Three small cameras on each vehicle look through acrylic windows, and this piece keeps each window in its housing: 90 a year.

The housing's front face is the datum. It is 48 mm across, with four M3 threads, 6 mm deep, on a 42 mm circle. The window plugs into the housing with its own O-ring. Its flange, 36 mm across and 4 mm thick, stands on the front face.

Under water the pressure pushes the window home. On a hot deck the air inside pushes it out with about 14 N. The lens sits 8 mm behind the front face and needs a free view of at least 80°.

On two of the cameras the datum lies only 9 mm behind the frame's front edge. They can touch uneven walls, but the window's face should not. The third camera looks straight down. Sea water, sun and cleaning cloths.

With only 14 N to hold, strength doesn't matter here. Corrosion and knocks do. The bezel is turned from black acetal rod, which needs no coating and is softer than the walls it meets. It must be black, as plain acetal chalks and cracks in the sun.

It is a ring of 50 mm, 1 mm proud of the housing all round, and 7 mm thick. A recess of 36.2 mm, as deep as the flange is thick, takes the flange with 0.1 mm to spare all round; the window's plug centres it in the housing. The front then stands 3 mm ahead of the pane and takes the knocks.

The opening is 28 mm and flares to 32 mm at 45°. Seen from the lens, 14 mm of radius at 13 mm distance gives 47° to each side, about 94° in all.

Four countersunk M3 screws lie flush, so nothing catches on them. They pass outside the recess with 1.2 mm of wall, and so never touch the acrylic.

On the camera that looks down, a closed rim would hold about 2 cm³ of air under the pane, in front of the lens, when the vehicle enters the water. So two crossing slots, 8 mm wide and 3 mm deep, are milled across the front between the screws, down to the level of the pane. The air then runs out when the vehicle is tipped in the water. About two thirds of the lip is left between the slots, and it still holds the 14 N easily.

The model, in FreeCAD:

```python
"""Bezel."""

import math
import FreeCAD as App
import Part
from FreeCAD import Vector

CLEAR = {2: 2.4, 2.5: 2.9, 3: 3.4, 4: 4.5, 5: 5.5, 6: 6.6}  # ISO 273 medium
SINK = 2.24  # ISO 10642 head over thread diameter


def polar(radius, angle, centre=(0, 0)):
    return centre[0] + radius * math.cos(math.radians(angle)), centre[1] + radius * math.sin(math.radians(angle))


def ring(radius, count, start=0):
    return [polar(radius, start + 360 * k / count) for k in range(count)]


def level(points, z):
    return [Vector(x, y, z) for x, y in points]


BEZEL_SCREWS = ring(21, 4, 45)
PANE_OD = 36
PANE_FLANGE = 4
BEZEL_OD = 50
BEZEL_THICK = 7
BEZEL_RECESS = [(PANE_OD / 2 + 0.4, 0), (PANE_OD / 2 + 0.1, 0.3), (PANE_OD / 2 + 0.1, PANE_FLANGE), (14, PANE_FLANGE)]
BEZEL_MOUTH = [(16, BEZEL_THICK), (14, BEZEL_THICK - 2)]
BEZEL_SLOT = 8  # two crossing slots, down to the pane, let the air out when the camera looks down


def spin(profile):
    """Revolves (radius, z) about z."""
    points = [Vector(radius, 0, z) for radius, z in profile]
    face = Part.Face(Part.makePolygon(points + points[:1]))
    return face.revolve(Vector(0, 0, 0), Vector(0, 0, 1), 360)


def drill(shape, places, d, depth):
    for at in places:
        shape = shape.cut(Part.makeCylinder(d / 2, depth, at - Vector(0, 0, depth)))
    return shape


def countersink(shape, places, m, depth):
    shape = drill(shape, places, CLEAR[m], depth)
    height = (SINK - 1) * m / 2 + 1
    for at in places:
        shape = shape.cut(Part.makeCone(m / 2, SINK * m / 2 + 1, height, at + Vector(0, 0, 1 - height)))
    return shape


bezel = spin(BEZEL_RECESS[::-1] + [(BEZEL_OD / 2, 0), (BEZEL_OD / 2, BEZEL_THICK)] + BEZEL_MOUTH)
bezel = countersink(bezel, level(BEZEL_SCREWS, BEZEL_THICK), 3, BEZEL_THICK)
for length, width in ((2 * BEZEL_OD, BEZEL_SLOT), (BEZEL_SLOT, 2 * BEZEL_OD)):
    corner = Vector(-length / 2, -width / 2, PANE_FLANGE)
    bezel = bezel.cut(Part.makeBox(length, width, BEZEL_THICK - PANE_FLANGE, corner))

result = bezel.removeSplitter()
Part.show(result)
```
